A valve's 24 V coil needs its winding sealed in a steel can, with a seat on top for a cable plug. Heights are from the coil's axis, lengths from the can's end at the valve body.

- Can: 45 mm outside, 41.4 mm inside, 53 mm long. A slot in its top, 8 mm wide, runs 18 mm in from that end.
- Winding: 39.5 mm across, between steel washers at 8.4 and 49.6 mm.
- Plug: 27.5 mm square with 1.8 mm walls, on a flat gasket at height 39.5 mm, centred at 17 mm. Its M3 screw enters a brass insert, 4 mm across and 6 mm long.
- Blades to hold and insulate: 6.3 x 0.8 mm, one 9 mm to each side of the plug's centre, and earth 9 mm toward the body.
- Bobbin: its terminal block, 22 mm wide, stands above the slot, 23.3 to 27.3 mm high.
- IP65 when plugged in. The winding may reach an estimated 120 °C.
- 60,000 a year.

One shot of glass-filled, flame-retardant PA6 does both jobs. It enters the closed can and sets round winding, terminals and insert, so no joint is left between connector and coil. The material stands the winding's heat.

In the can it forms a sleeve (41.4 - 39.5) / 2 = 0.95 mm thick. This replaces air, which would keep the heat in. The plastic rises through the slot and spreads into a base 28.5 mm wide.

The deck is 29.5 mm wide, 1 mm more than the gasket on each side. A solid base would sink as it cooled, so it is cored from three sides: from the top, from the body's side, and through two windows on the far side. The top hollows stay within 22 mm. The plug's walls start 23.9 mm apart, so they press the gasket on solid deck.

About 1.1 mm of plastic is left beside the terminals, and a 6.4 mm boss surrounds the insert. The hollows have 0.6° of draft.

CAD program (CadQuery, mm):

```python
"""Overmould. Fills the can round the winding, and rises through its slot as the connector base. Origin on the coil's axis under the plug's centre, 17 mm from the can's end at the valve body; x points to the body, z up."""

from math import radians, tan
import cadquery as cq

DRAFT = 0.6
AXIS_Z = 23.5
M3_CORE = 2.5
FLANGE_T = 4.2
CAN_D, CAN_L, CAN_EDGE_R, CAN_RIM = 45, 53, 0.8, 0.4
CAN_BORE = 41.4
CAN_SEAT = 42.2
CAN_SLOT_W = 8
CAN_SLOT_L = 18
FLUX_T = 3
COIL_SEAL_GAP = 1.2
FLUX_AT = [FLANGE_T + COIL_SEAL_GAP, CAN_L - CAN_RIM - FLUX_T]
BOBBIN_AT = FLUX_AT[0] + FLUX_T
BOBBIN_L, BOBBIN_D, WINDING_D = FLUX_AT[1] - BOBBIN_AT, 24.4, 39.5
CHEEK_D, CHEEK_T, LEAD_CHEEK_T = 39.6, 0.9, 1.2
BLOCK_W, BLOCK_L, BLOCK_FROM, BLOCK_TO, BLOCK_NECK = 22, 5.6, 23.3, 27.3, 6  # terminal block
LEAD_W, LEAD_T, LEAD_X, WRAP_L, WRAP_T = 0.6, 0.45, 1, 2.4, 0.4
PLUG_AT, BASE_W, BASE_R, DECK_W, DECK_T, DECK_Z = 17, 28.5, 2.5, 29.5, 4.5, 63
DECK_H, BASE_UP = DECK_Z - AXIS_Z, 20.8
WINDOW_W, WINDOW_H, WINDOW_Y, WINDOW_UP = 5, 6, 9.4, 26.8
SADDLE_D, SADDLE_T = 51, 0.4
BASE_WALL, BOSS_D, WINDOW_DEPTH, COVER, INSERT_D, INSERT_L = 1.5, 6.4, 17.5, 1.1, 4, 6
CORING_W, CORING_TO = 22, 4.6
BLADE_W, BLADE_T, BLADE_R, BLADE_OFFSET, BLADE_H, EARTH_H = 6.3, 0.8, 1, 9, 12, 13
TAIL_X, TAIL_SLOT, TAIL_R, ROOT_TOP, ROOT_END, TAG_W, TAG_L = 10.4, 3, 0.5, 1, 3.6, 1.2, 4
TAIL_W = TAIL_SLOT + 0.08
TAG_UP, TAIL_END, EARTH_END, NICK_UP = BLOCK_TO + 1, BLOCK_FROM + 0.9, 16.5, 19  # above the coil's axis


def rod(d, start, end):
    """A cylinder on the z axis."""
    return cq.Workplane("XY", origin=(0, 0, start)).circle(d / 2).extrude(end - start)


def revolved(*corners):
    """A section of (diameter, z) corners, revolved about the z axis."""
    return cq.Workplane("XZ").polyline([(d / 2, z) for d, z in corners]).close().revolve(360, (0, 0, 0), (0, 1, 0))


def drafted(length):
    """What a moulded diameter gains over that length."""
    return 2 * length * tan(radians(DRAFT))


def make_spreading_block(origin, length, width, depth):
    """A block that widens downward from a length (x) by width (y) rectangle centred on the origin."""
    gain = drafted(depth)
    return (
        cq.Workplane("YX", origin=origin)
        .rect(width, length)
        .workplane(offset=depth)
        .rect(width + gain, length + gain)
        .loft(ruled=True)
    )


def make_can_slot():
    return cq.Workplane("ZX").slot2D(2 * CAN_SLOT_L, CAN_SLOT_W).extrude(CAN_D)


def make_leads():
    """The wire's start and end, as the room they take: up the cheek's grooves, across, and round the terminals' tags."""
    outer, tag = LEAD_X + LEAD_W, BLADE_OFFSET - BLADE_T / 2
    leads = (
        cq.Workplane("XY", origin=(0, TAG_UP + TAG_W / 2, LEAD_CHEEK_T - LEAD_T))
        .pushPoints([(-BLADE_OFFSET, 0), (BLADE_OFFSET, 0)])
        .rect(BLADE_T + 2 * WRAP_T, TAG_W + 2 * WRAP_T)
        .extrude(WRAP_L)
    )
    for side, start in ((1, BOBBIN_D / 2), (-1, WINDING_D / 2 - LEAD_W)):
        corners = [(LEAD_X, start), (outer, start), (outer, TAG_UP), (tag, TAG_UP), (tag, TAG_UP + TAG_W), (LEAD_X, TAG_UP + TAG_W)]
        lead = (
            cq.Workplane("XY", origin=(0, 0, LEAD_CHEEK_T - LEAD_T))
            .polyline([(side * x, y) for x, y in corners])
            .close()
            .extrude(LEAD_T)
        )
        leads = leads.union(lead)
    return leads


def make_winding_room():
    """The room between the bobbin's drafted cheeks, out past the terminal block."""
    lean = drafted(2 * DECK_H - BOBBIN_D) / 4
    return revolved((BOBBIN_D, LEAD_CHEEK_T), (2 * DECK_H, LEAD_CHEEK_T - lean), (2 * DECK_H, BOBBIN_L - CHEEK_T + lean),
                    (BOBBIN_D, BOBBIN_L - CHEEK_T))


def make_bobbin():
    """One cheek carries a block for the power terminals."""
    neck = cq.Workplane("XY").box(BLOCK_NECK, BLOCK_FROM + 1, LEAD_CHEEK_T, centered=(True, False, False))
    block = (
        cq.Workplane("YX", origin=(0, (BLOCK_FROM + BLOCK_TO) / 2, LEAD_CHEEK_T))
        .rect(BLOCK_TO - BLOCK_FROM, BLOCK_W)
        .extrude(BLOCK_L, taper=DRAFT)
    )
    # the earth terminal leans in this notch
    notch = make_spreading_block((0, BLOCK_TO, 0), TAIL_W + 2 * COVER, 2 * BLOCK_L, BLOCK_L)
    return rod(CHEEK_D, 0, BOBBIN_L).union(neck).union(block).cut(notch).cut(make_winding_room())


def power_outline():
    """With the deck at y = 0. The tail stands in the bobbin; the wire is wrapped round the tag and soldered."""
    x, left, right = BLADE_W / 2, TAIL_X - TAIL_W / 2, TAIL_X + TAIL_W / 2
    tag, end = TAG_UP - DECK_H, TAIL_END - DECK_H
    return [(x, BLADE_H, BLADE_R), (-x, BLADE_H, BLADE_R), (-x, -ROOT_END, BLADE_R), (left, -ROOT_END, BLADE_R), (left, tag + TAG_W),
            (left - TAG_L, tag + TAG_W), (left - TAG_L, tag), (left, tag), (left, end, TAIL_R), (right, end, TAIL_R),
            (right, -ROOT_TOP, BLADE_R), (x, -ROOT_TOP, TAIL_R)]


def earth_outline():
    """With the deck at y = 0. The tail passes through the can's slot into the earth washer."""
    x, nick = TAIL_W / 2, NICK_UP - DECK_H
    half = [(x, EARTH_END - DECK_H, TAIL_R), (x, nick - 1), (x - 0.6, nick, TAIL_R), (x, nick + 1), (x, -ROOT_END, TAIL_R),
            (BLADE_W / 2, -ROOT_END, TAIL_R), (BLADE_W / 2, EARTH_H, BLADE_R)]
    return half + [(-u, *rest) for u, *rest in reversed(half)]


def make_terminal(outline):
    """A flat blank from its (x, y, radius) corners."""
    terminal = (
        cq.Workplane("XY", origin=(0, 0, -BLADE_T / 2))
        .polyline([corner[:2] for corner in outline])
        .close()
        .extrude(BLADE_T)
    )
    for x, y, radius in (corner for corner in outline if len(corner) == 3):
        terminal = terminal.edges(cq.selectors.NearestToPointSelector((x, y, 0))).fillet(radius)
    return terminal


def make_parted_block(width, bottom, top, radius):
    """A square block with round corners, whose ends are drafted from a parting at y = 0."""
    half, crown = width / 2, drafted(width) / 4
    return (
        cq.Workplane("XY", origin=(0, 0, bottom))
        .polyline([(half, 0), (half - crown, half), (crown - half, half), (-half, 0), (crown - half, -half), (half - crown, -half)])
        .close()
        .extrude(top - bottom)
        .edges("|Z")
        .edges("<Y or >Y")
        .fillet(radius)
    )


def make_base_hollows(shank=1):
    """The connector base is cored out from the body's side, inboard and outboard of the power terminals"""
    floor, roof = TAG_UP + TAG_W + BASE_WALL, DECK_H - ROOT_END - COVER
    inboard = (2 * (BLADE_OFFSET - COVER) - BLADE_T, TAIL_W + 2 * COVER, roof, BASE_W / 2 - CORING_TO - BASE_WALL)
    outboard = (BASE_W - 2 * BASE_WALL, 2 * (BLADE_OFFSET + COVER) + BLADE_T, DECK_H - DECK_T / 2, BASE_W / 2 + CORING_TO - BASE_WALL)
    hollows = cq.Workplane("XY")
    for over, between, top, depth in (inboard, outboard):
        y = (over + between) / 4
        for length, taper in ((depth, DRAFT), (-shank, 0)):
            hollows = hollows.union(
                cq.Workplane("ZY", origin=(BASE_W / 2, 0, (floor + top) / 2))
                .pushPoints([(0, -y), (0, y)])
                .rect(top - floor, (over - between) / 2)
                .extrude(length, taper=taper)
            )
    return hollows


def make_core(x, length, width, depth):
    """A drafted core with round corners, down from the deck."""
    outline = cq.Sketch().rect(width, length).vertices().fillet(1)
    return cq.Workplane("YX", origin=(x, 0, DECK_H)).placeSketch(outline).extrude(depth, taper=DRAFT)


def make_base_coring():
    """Under the gasket, the base is cored out round the threaded insert and on its free side"""
    depth = DECK_H - CAN_D / 2 - BASE_WALL
    boss = revolved((0, DECK_H), (BOSS_D, DECK_H), (BOSS_D + drafted(depth), DECK_H - depth), (0, DECK_H - depth))
    rib = make_spreading_block((BOSS_D / 2, 0, DECK_H), BOSS_D, BASE_WALL, depth)
    middle = (
        make_core((CORING_TO - CORING_W / 2) / 2, CORING_TO + CORING_W / 2, 2 * (WINDOW_Y - COVER) - WINDOW_W, depth)
        .cut(boss)
        .cut(rib)
    )

    depth = DECK_H - WINDOW_UP - WINDOW_H / 2 - BASE_WALL
    wall = make_spreading_block((0, 0, DECK_H), 2 * CORING_W, BOSS_D + BASE_WALL, depth)
    sides = (
        make_core(-(CORING_TO + CORING_W / 2) / 2, CORING_W / 2 - CORING_TO, CORING_W, depth)
        .union(make_core(-COVER, 2 * CORING_TO, 2 * (BLADE_OFFSET - COVER) - BLADE_T, depth))
        .cut(wall)
    )
    return middle.union(sides)


def make_base_windows(shank=1):
    windows = cq.Workplane("XY")
    for length, taper in ((WINDOW_DEPTH, DRAFT), (-shank, 0)):
        windows = windows.union(
            cq.Workplane("YZ", origin=(-BASE_W / 2, 0, 0))
            .pushPoints([(-WINDOW_Y, WINDOW_UP), (WINDOW_Y, WINDOW_UP)])
            .rect(WINDOW_W, WINDOW_H)
            .extrude(length, taper=taper)
        )
    return windows


def make_barrel(d):
    """A cylinder on the coil's axis."""
    return cq.Workplane("YZ", origin=(-CAN_L / 2, 0, 0)).circle(d / 2).extrude(CAN_L)


def outward(part, at):
    """On the solenoid's axis, with z away from the body and y up."""
    return part.val().moved(cq.Location(cq.Plane((PLUG_AT - at, 0, 0), (0, -1, 0), (-1, 0, 0))))


POWER_BLADES = [cq.Location(cq.Plane.named("XZ", (0, side * BLADE_OFFSET, DECK_H))) for side in (-1, 1)]
EARTH_BLADE = cq.Location(cq.Plane.named("YZ", (BLADE_OFFSET, 0, DECK_H)))

filling = (
    rod(CAN_D, CAN_EDGE_R, CAN_L)
    .intersect(make_can_slot())
    .union(rod(CAN_BORE, BOBBIN_AT, FLUX_AT[1]))
    .cut(rod(CAN_SEAT, 0, BOBBIN_AT))
    .cut(rod(WINDING_D, BOBBIN_AT, CAN_L))
)

base = make_parted_block(BASE_W, BASE_UP, DECK_H - DECK_T, BASE_R)
mould = (
    base.translate((-SADDLE_T, 0, 0))
    .intersect(make_barrel(SADDLE_D))
    .union(base)
    .union(make_parted_block(DECK_W, DECK_H - DECK_T, DECK_H, BASE_R))
    .cut(make_barrel(CAN_D))
    .cut(make_base_hollows())
    .cut(make_base_coring())
    .cut(make_base_windows())
    .union(outward(filling, 0))
    .cut(outward(make_bobbin(), BOBBIN_AT))
    .cut(outward(make_leads(), BOBBIN_AT))
)
for place in POWER_BLADES:
    mould = mould.cut(make_terminal(power_outline()).val().moved(place))
mould = (
    mould.cut(make_terminal(earth_outline()).val().moved(EARTH_BLADE))
    .cut(rod(INSERT_D, DECK_H - INSERT_L, DECK_H))
    .cut(rod(M3_CORE, DECK_H - 2 * INSERT_L, DECK_H))
)

result = mould
```
